Carries the glass code disc of a servo motor's encoder on the end of the motor shaft. Datum: the shaft's end face, z rearward.

- Shaft end: 9.99 mm across, 7 long, with an M4 thread in its centre 11 deep.
- A shim, picked from 0.2 to 1.8 mm thick and 8 mm across, lies on the shaft's end and sets the disc's height; 1 mm is nominal.
- Disc: 46 outside, 14 bore, 1 thick; its front face belongs at z = 2.5. It is shifted up to 0.2 mm under a camera to run true, then glued.
- Sensors face the disc at z = 5. The board behind them starts at z = 6 and has a 12 mm hole.
- A fixed base surrounds the shaft with a 17 mm bore from z = -4 to -1.5.
- 3,000 rpm, no torque but the disc's own; 20,000 a year.

Running true is the whole job, and every surface is round, so I turn it from 6061 bar.

The 10 mm bore has 0.01 mm of play on the shaft and covers 5 mm of it. Its floor lies on the shim, and the M4 screw clamps through 3 mm of metal, so the hub holds at any angle by friction. With only a 4 g disc to drive, no key is needed.

The sleeve is 16 mm outside, which leaves 0.5 mm all round in the fixed bore. Past that bore it widens to a flange 28 mm across and 2 thick, a broad flat seat for the glue. The pilot for the glass is 13.6 mm, so the disc can move 0.2 mm each way under the camera. It stands 0.5 mm past the glass with a chamfer, and ends 2 mm short of the board.

The part in build123d (millimetres):

```python
"""Encoder hub. Clamped at any angle by the centre screw, it drives nothing but the glass disc. The final test writes the magnets' phase into the encoder's memory.
Here z runs rearward from the motor's mounting face, which puts the shaft's end face, the brief's datum, at z = 162."""

from build123d import *

LEAD_IN = 0.5
NOSE_BACK = 158
BASE_H = 10
STUB_D = 10
STUB_Z = 157
STUB_END = 162
SHIM_T = 1  # picked from 0.2 to 1.8 in tenths, by the measured height of the shaft's end under the base's posts: it sets the sensors' gap
BOARD_Z = NOSE_BACK + BASE_H
SENSOR_H = 1
SENSOR_GAP = 1.5
GLASS_BORE = 14
GLASS_T = 1
GLASS_SHIFT = 0.2
GLASS_Z = BOARD_Z - SENSOR_H - SENSOR_GAP - GLASS_T


def outline(points, plane=Plane.XY):
    """A polygon; a third number rounds that corner."""
    with BuildSketch(plane) as sketch:
        with BuildLine():
            Polyline(*[p[:2] for p in points], close=True)
        make_face()
        for x, y, radius in (p for p in points if len(p) == 3):
            fillet(sketch.vertices().sort_by_distance((x, y, 0))[0], radius)
    return sketch.sketch


def section(*points):
    """Half a section of a round piece, as (radius, z) or (radius, z, fillet)."""
    return outline(points, Plane.XZ)


CLEARANCE = {3: 3.4, 4: 4.5, 6: 6.6}
GLASS_PILOT_R, ENCODER_HUB_FLOOR = GLASS_BORE / 2 - GLASS_SHIFT, STUB_END + SHIM_T
ENCODER_HUB_OUTSIDE = [(8, STUB_Z), (8, GLASS_Z - 2), (14, GLASS_Z - 2), (14, GLASS_Z), (GLASS_PILOT_R, GLASS_Z), (GLASS_PILOT_R, GLASS_Z + GLASS_T + 0.2),
                       (GLASS_PILOT_R - 0.3, GLASS_Z + GLASS_T + 0.5)]
ENCODER_HUB_BACK = ENCODER_HUB_OUTSIDE[-1][1]
ENCODER_HUB_INSIDE = [(STUB_D / 2, ENCODER_HUB_FLOOR), (STUB_D / 2, STUB_Z + LEAD_IN), (STUB_D / 2 + LEAD_IN, STUB_Z)]

with BuildPart() as hub:
    revolve(section(*ENCODER_HUB_OUTSIDE, (CLEARANCE[4] / 2, ENCODER_HUB_BACK), (CLEARANCE[4] / 2, ENCODER_HUB_FLOOR), *ENCODER_HUB_INSIDE), Axis.Z)

result = hub.part
```
